This cover closes the underside of a 102 g quadcopter and carries its two rear arms. Datum: the floor under the rotors' middle, y toward the tail, z up, mm.
- Body: its rim is at z 13. It starts 18 wide at y -37, is 30.8 wide at y -30 and 32 from y -16, then 30.6 from y 22.5 to 43.4. Two 3.6 bosses end there at (±9, -25.5).
- Canopy: its shoulders end at z 16 over (±16.5, 24.2), where this part props them.
- Screws: 1.7, with 3.2 heads, all driven from below. They enter the body's bosses and the canopy's half posts; two more pass through this floor at (±7.5, 29) on their way up to the canopy.
- Rear arms: hinge axes at (±21.5, 34.3), bore 4.15, knuckle underside at z 9. The canopy's half posts meet yours at z 14.3. Open, an arm points 33° behind abeam; it folds 117° forward. It needs a stop at both ends, and a 15 N knock at the rotor, 71 out, must not break the open one.
- Battery: slides in from the tail with its underside at z 13.05. A barb 0.9 deep and 18 wide must catch at y 42.2. Two keys under the battery, 0.9 deep and at x ±12.45 to ±13.35, reach y 42.6 and must pass the tail wall.
- Inside: a video board 22 x 39, and a camera barrel of 7.4 looking down at (0, -27.5).

The tail stands on this part. Yearly need: 200,000.

The open arm's stop decides the strength. It meets the arm up to 7.3 mm from the hinge, so the 15 N knock becomes at least 15 × 71 / 7.3 = 146 N. To spread that over more plastic, I raise the stop to the rim at 13 mm and tie it to the side wall. Lugs 3.5 mm thick carry it, together with the 4 mm half posts.

The rest is a tray with 1 mm walls, moulded in ABS and drawn straight. Two long ribs do double duty: the battery slides on their tops, and the video board lies between them. The tail wall catches the battery's barb. Sockets 3.75 mm wide centre the cover on the body's bosses before the screws go in.

A short tube holds the camera barrel. Slots in the floor let air to the board and the battery. Two tapered feet, coved at their roots, reach the floor under the tail.

CAD program (build123d, mm):

```python
"""Belly cover."""

import math
from build123d import *

WALL = 1.0
DRAFT = 0.6
CORNER_R = 0.5
LARGE_CLEAR = 1.9
LARGE_WELL = 3.6
LARGE_BOSS = 3.6
REAR = dict(hinge=(21.5, 34.3), length=71, angle=33, fold=-117, top=14.5, root=(-5.5, 0.8))
ARM_W = 9.6
ARM_H = 10.5
ARM_DRAFT = 1
POST_D = 4.0
KNUCKLE_TUBE = 6
KNUCKLE_L = 11.5
STUB_H = 5.5
POST_CONE = (3.4, 0.5)
POST_ROOT_R = 0.3
SKIRT_Z = 13
BELLY_Z = 7.8
TAIL_Z = 16
TAIL_Y = 43.4
STEP_Y = 22.5
BAY_X, TAIL_X = 14.1, 15.3  # inside and outside of the battery bay's walls
SKIRT = [(9, -37, 2), (15.4, -30, 4), (16, -16, 0), (15.9, STEP_Y - 0.1, 0)]
TAIL_SCREW = (7.5, 29)
BELLY_SCREW = (9, -25.5)
STOP_H, BELLY_IN, FOOT, PILLAR, BELLY_VENT_Y = 2.4, 4.2, (14, 35), (17.6, 23.6, 24.9), (-5, 14)
HINGE_LUG = [(14, 23.6, 0), (18, 23.6, 1), (20, 28.2, 2), (26.9, 29.6, 4.5), (26.9, 37, 3), (25.1, 39.6, 1), (25.1, 44.2, 1), (23.2, 46, 1.5), (18.6, 43.3, 0), (14, 43.3, 0)]
HINGE_LUG_T, OPEN_STOP = 3.5, [(4.2, 0, 0), (11, 0, 0), (11, 9, 0), (-0.3, 9, 0), (-2.4, 4.1, 0)]  # along the open rear arm, and from its side
STOP_CORE = (21.8, 43.3)  # a pin cores the stop out from below
BARREL_D = 7.4
BARREL_L = 3.6
DOWN_CAMERA_Y = -27.5
PACK_Y = (-21, 43)
PACK_Z = (13.05, 24.65)
RAIL_X, KEY_X, KEY_H = (11.15, 12.15), (12.45, 13.35), 0.9  # the pack runs on two rails; upside down, its keys strike the body above the bay's mouth


def rounded_polygon(corners):
    """A face through (x, y, corner radius)."""
    with BuildSketch() as plan:
        Polygon(*[c[:2] for c in corners], align=None)
        for x, y, r in corners:
            if r > 0:
                fillet(plan.vertices().sort_by_distance((x, y, 0))[0], r)
    face = plan.face()
    return face if face.normal_at().Z > 0 else -face


def inset_corners(corners, inset):
    """The corners of an anticlockwise polygon, moved in by inset."""
    out = []
    for a, b, c in zip(corners[-1:] + corners, corners, corners[1:] + corners[:1]):
        u, v = Vector(b[0] - a[0], b[1] - a[1]).normalized(), Vector(c[0] - b[0], c[1] - b[1]).normalized()
        move = Vector(-u.Y - v.Y, u.X + v.X) * (inset / (1 + u.dot(v)))
        out.append((b[0] + move.X, b[1] + move.Y, b[2] and max(b[2] - math.copysign(inset, u.cross(v).Z * inset), 0.4)))
    return out


def outline(half, inset=0.0):
    """A plan that is symmetric about x = 0, from the corners of its +x half, front to rear."""
    return rounded_polygon(inset_corners(half + [(-x, y, r) for x, y, r in half[::-1]], inset))


def slab(plan, root, tip, draft=DRAFT):
    """A plan drawn from height root to height tip, narrowing by the draft."""
    solid = Solid.extrude(Pos(0, 0, root) * plan, (0, 0, tip - root))
    walls = [face for face in solid.faces() if abs(face.normal_at().Z) < 0.5]
    return solid.draft(walls, Plane((0, 0, root), z_dir=(0, 0, tip - root)), draft) if draft else solid


def rib(x0, x1, y0, y1, root, tip, draft=DRAFT):
    return slab(rounded_polygon([(x0, y0, 0), (x1, y0, 0), (x1, y1, 0), (x0, y1, 0)]), root, tip, draft)


def block(x0, x1, y0, y1, z0, z1):
    return Solid.make_box(x1 - x0, y1 - y0, z1 - z0, Plane((x0, y0, z0)))


def peg(x, y, root, tip, d, draft=DRAFT):
    """A boss or a core pin: d across at its root."""
    h, base = abs(tip - root), Plane((x, y, root), x_dir=(0, 1, 0), z_dir=(0, 0, 1 if tip > root else -1))
    return Solid.make_cone(d / 2, d / 2 - h * math.tan(math.radians(draft)), h, base) if draft else Solid.make_cylinder(d / 2, h, base)


def level_edges(solid, z):
    """The edges that lie flat at that height."""
    return [e for e in solid.edges() if all(abs((e @ t).Z - z) < 0.001 for t in (0, 0.3, 1))]


def eased(room, z, r=CORNER_R):
    """A pocket with the edges of its floor, at height z, rounded."""
    return room.fillet(r, level_edges(room, z))


def coved(feature, z, r=CORNER_R):
    """A wall, rib or boss that stands on height z or hangs from it, with a cove round its root."""
    reach = 100
    ground = block(-reach, reach, -reach, reach, *sorted((z, z - math.copysign(WALL, feature.center().Z - z))))
    whole = (feature + ground).solid()
    return (whole.fillet(r, [e for e in level_edges(whole, z) if e.length < reach]) - ground).solid()


def lead_in(x, y, mouth, way, d, size=0.3):
    """The chamfer at the mouth of a hole that runs up (way 1) or down."""
    return Solid.make_cone(d / 2 + size, d / 2 - 0.1, size + 0.1, Plane((x, y, mouth), x_dir=(0, 1, 0), z_dir=(0, 0, way)))


def across(points, half, plane=Plane.YZ):
    """A side view drawn out to both sides."""
    face = Face(Wire.make_polygon([plane.from_local_coords((a, b, -half)) for a, b in points]))
    return Solid.extrude(face, plane.z_dir * 2 * half)


def both(*solids):
    """Features of the left side, with their twins on the right."""
    return [twin for solid in solids for twin in (solid, solid.mirror(Plane.YZ))]


def at_hinge(arm, folded=False):
    """The frame of a left arm at its hinge, x along the arm."""
    return Location((*arm["hinge"], 0), (0, 0, arm["angle"] + arm["fold"] * folded))


def knuckle_ends(arm):
    """The heights at which a hinge's two half posts meet, and at which the canopy bears on its knuckle."""
    bottom = arm["top"] + arm["root"][0]
    return bottom - 0.2 + STUB_H, bottom + KNUCKLE_L + 0.15


def lower_post(arm):
    """The half post on which an arm is set, with its thrust ring, and the screw's way through it."""
    joint, hinge = knuckle_ends(arm)[0], arm["hinge"]
    post = [peg(*hinge, joint - STUB_H, joint - STUB_H + 0.15, KNUCKLE_TUBE, 0), coved(peg(*hinge, joint - STUB_H + 0.15, joint, POST_D), joint - STUB_H + 0.15, POST_ROOT_R)]
    return post, [peg(*hinge, joint - STUB_H - WALL, joint, LARGE_CLEAR, 0), lead_in(*hinge, joint, -1, LARGE_CLEAR, (POST_CONE[0] - LARGE_CLEAR) / 2)]


def side_at(z):
    """Half the arm's width at that height."""
    return ARM_W / 2 - (z + ARM_H) * math.tan(math.radians(ARM_DRAFT))


def belly_skin(inset=0.0):
    """The belly cover as one solid: a bevelled pan ahead of the step, a narrower box behind it. With an inset it is the room inside.."""
    slope, half = BELLY_IN / (SKIRT_Z - BELLY_Z), SKIRT[:-1] + [(SKIRT[-1][0], 40, 0)]
    with BuildPart() as skin:
        for z in (BELLY_Z + inset, SKIRT_Z + inset):
            ring = inset_corners(half + [(-x, y, r) for x, y, r in half[::-1]], 0.12 + slope * (SKIRT_Z - z) + inset * math.hypot(1, slope))
            add(Pos(0, 0, z) * rounded_polygon([(x, min(y, STEP_Y + 2), r and 3) for x, y, r in ring]))
        loft(ruled=True)
        if inset:
            box = [(TAIL_X - 0.2 - inset, y, 0.7) for y in (STEP_Y - 0.6 + inset, TAIL_Y - inset + 0.05)]
            add(eased(slab(outline(box), SKIRT_Z + inset, BELLY_Z + inset), BELLY_Z + inset, CORNER_R * inset / WALL))
        else:
            add(block(-20, 20, STEP_Y - 0.1, 30, 0, 20), mode=Mode.SUBTRACT)
            add(rib(-TAIL_X + 0.05, TAIL_X - 0.05, STEP_Y - 0.6, TAIL_Y, BELLY_Z, SKIRT_Z))
    return skin.solid()


def open_stop():
    floor, beside = BELLY_Z + WALL, rounded_polygon([(x, side_at(REAR["root"][0]) + 0.03 + y, r) for x, y, r in OPEN_STOP])
    return (slab(rounded_polygon(HINGE_LUG), floor, SKIRT_Z) & at_hinge(REAR) * slab(beside, floor, SKIRT_Z) & block(BAY_X + 0.4, 40, 30, 60, 0, 20)).solid()


floor, (hx, hy) = BELLY_Z + WALL, REAR["hinge"]
side, (posts, post_holes) = side_at(REAR["root"][0]) + 0.02, lower_post(REAR)
with BuildPart() as belly:
    add(belly_skin())
    add(belly_skin(WALL), mode=Mode.SUBTRACT)
    # lugs of the rear hinges with their posts, both stops and the pillar under the shoulder, and the feet
    lug = slab(rounded_polygon(HINGE_LUG), floor, floor - HINGE_LUG_T) - across([(20, BELLY_Z - 0.2), (27, BELLY_Z - 0.2), (31, 4), (20, 4)], 40)
    add(both(lug.solid(), *posts, open_stop(), at_hinge(REAR, True) * rib(5, 9.5, -side - 3.4, -side, floor, floor + STOP_H),
             rib(TAIL_X + 0.1, *PILLAR, floor, TAIL_Z - 0.1)))
    add(both(peg(hx, hy, floor - HINGE_LUG_T, BELLY_Z, LARGE_WELL), peg(*STOP_CORE, floor - HINGE_LUG_T, SKIRT_Z - 1.5, 1.6), *post_holes), mode=Mode.SUBTRACT)
    with BuildPart(mode=Mode.PRIVATE) as foot:
        add(peg(*FOOT, BELLY_Z, 0, 3.6, 2))
        fillet(foot.edges().sort_by(Axis.Z)[0], 1)
    add(both(coved(foot.solid(), BELLY_Z)))
    # coves above and under the lugs' roots
    add(both((coved(rib(BAY_X + 0.3, TAIL_X - 0.05, HINGE_LUG[0][1], TAIL_Y - 1, BELLY_Z, SKIRT_Z), floor) & block(TAIL_X - 0.5, 20, PILLAR[2], 41, floor, SKIRT_Z - 1)).solid(),
             (coved(rib(HINGE_LUG[0][0], 20, 20, 50, floor, floor - HINGE_LUG_T), BELLY_Z) & block(10, HINGE_LUG[0][0] + 0.3, 28, 43, BELLY_Z - 0.7, BELLY_Z)).solid()))
    # screw wells, the downward camera's tube, and the rails that bear the battery and locate the video board
    well, rail = peg(*BELLY_SCREW, SKIRT_Z + WALL, BELLY_Z, LARGE_WELL + 1.9, -DRAFT), rib(*RAIL_X, PACK_Y[0], TAIL_Y - 0.2, SKIRT_Z, BELLY_Z, -DRAFT)
    for feature in both(coved(well, floor), coved(rail, floor)):
        add((feature & (belly_skin(WALL / 2) + block(-13, 13, -30, 0, SKIRT_Z, SKIRT_Z + WALL))).solids())
    fillet([e for e in belly.edges() if e.length > 4 and 0 < abs(e.center().X) - RAIL_X[1] < 0.1 and floor + 0.6 < e.center().Z < SKIRT_Z - 1 and abs((e % 0.5).Y) > 0.9], CORNER_R)
    add(coved(peg(0, DOWN_CAMERA_Y, floor - 0.2, BELLY_Z + 0.2 + BARREL_L, BARREL_D + 2), floor))
    add([*both(peg(*BELLY_SCREW, SKIRT_Z - WALL, BELLY_Z, LARGE_WELL, -DRAFT), peg(*BELLY_SCREW, SKIRT_Z - WALL, SKIRT_Z, LARGE_CLEAR, 0)),
         peg(0, DOWN_CAMERA_Y, BELLY_Z, SKIRT_Z, BARREL_D + 0.1, -DRAFT)], mode=Mode.SUBTRACT)
    # sockets that centre the cover on the body's bosses, notches for the pack's keys, and the driver's way to the tail screws
    add(both(peg(*BELLY_SCREW, SKIRT_Z + WALL, SKIRT_Z, LARGE_BOSS + 0.15, 0), lead_in(*BELLY_SCREW, SKIRT_Z + WALL, -1, LARGE_BOSS + 0.15),
             block(RAIL_X[1] + 0.05, KEY_X[1] + 0.4, TAIL_Y - 2, TAIL_Y, PACK_Z[0] - KEY_H - 0.3, SKIRT_Z), peg(*TAIL_SCREW, BELLY_Z, floor, LARGE_WELL + 0.4, 0)), mode=Mode.SUBTRACT)
    # vents under the video board and the battery
    with BuildSketch(Plane.XY.offset(BELLY_Z)):
        with Locations(*[(0, y) for y in BELLY_VENT_Y]):
            with GridLocations(3, 1, 5, 1):
                SlotOverall(11, 1.3, rotation=90)
    extrude(amount=WALL, mode=Mode.SUBTRACT)

result = belly.part
```
